The lever of a hand press turns on one pin, fitted at final assembly and never removed. Datum: the middle plane of the joint.

- Pass, from the middle outward on each side: a steel ear with its outer face at 7.4 mm and 2.5 mm thick, a plastic lever eye from 7.6 to 10.9 mm, and a plastic cover with its outside at 13 mm. Holes are 5.15 mm in steel and 5.2 mm in plastic.
- End on a steel washer, 0.8 mm thick with a 4.3 mm bore and 9 mm across.
- Carry 368 N from the lever's eyes to the steel ears.
- Leave the joint free to turn, with no squeeze on the plastic.
- Show a smooth end on the visible side.
- Survive the dishwasher.
- Quantity: 100,000 a year.

Riveting would clamp the plastic unless something solid takes the blow, so this is a shoulder rivet. Its 5 mm body is 26.4 mm long, against 26 mm of parts, and the washer is riveted against the shoulder. The joint keeps 0.4 mm of side play.

The load is light for the size. Each side carries 184 N, which is 9 MPa in shear. Between ear and eye the arm is about 3.1 mm, which gives some 46 MPa in bending. 304 stainless is ample.

At this volume it is cold-headed from wire. The visible end is a smooth dome, 9 mm across and 2.2 mm high. The other end steps down to a 4 mm tail that passes the washer's bore. The tail is hollow, 2.7 mm inside, so that it rolls outward to 6.2 mm with little force and holds the washer.

The part in FreeCAD (millimetres):

```python
"""Hinge pin."""

import math

import FreeCAD as App
import Part
from FreeCAD import Vector

PIN_D, HEAD_D, HEAD_H = 5, 9, 2.2
SIDE_PLAY = 0.2
TAIL_D = 4
TAIL_BORE = 2.7
TAIL_DEPTH = 0.8
ROLL_D = 6.2
ROLL_H = 0.65
WASHER_T = 0.8
LUG_W = 26
HINGE_PIN = (LUG_W + 2 * SIDE_PLAY, WASHER_T)


def pin_dome():
    """The middle and end of the arc that leaves the head's top level."""
    rim_r, rim_z = HEAD_D / 2, 0.4
    rise = HEAD_H - rim_z
    radius = (rim_r**2 + rise**2) / (2 * rise)
    half = math.asin(rim_r / radius) / 2
    return (radius * math.sin(half), HEAD_H - radius * (1 - math.cos(half))), (rim_r, rim_z)


def pin_shank(body, grip):
    """From the head's rim, past the shoulder, to where the tail leaves what it grips."""
    return [(HEAD_D / 2, 0), (PIN_D / 2, 0), (PIN_D / 2, -body), (TAIL_D / 2, -body), (TAIL_D / 2, -body - grip)]


def make_pin(body, grip):
    """A domed shoulder rivet as set, its head above z = 0."""
    bore, seat = TAIL_BORE / 2, -body - grip
    tail = [
        (ROLL_D / 2, seat),
        (ROLL_D / 2, seat - ROLL_H),
        (bore, seat - ROLL_H),
        (bore, seat + TAIL_DEPTH),
        (0, seat + TAIL_DEPTH),
    ]
    top = (0, HEAD_H)
    middle, rim = pin_dome()
    dome = Part.Arc(*[Vector(x, 0, z) for x, z in (top, middle, rim)]).toShape()
    outline = [rim] + pin_shank(body, grip) + tail + [top]
    sides = Part.makePolygon([Vector(x, 0, z) for x, z in outline])
    profile = Part.Face(Part.Wire([dome] + sides.Edges))
    return profile.revolve(Vector(0, 0, 0), Vector(0, 0, 1), 360)


result = make_pin(*HINGE_PIN)
Part.show(result)
```
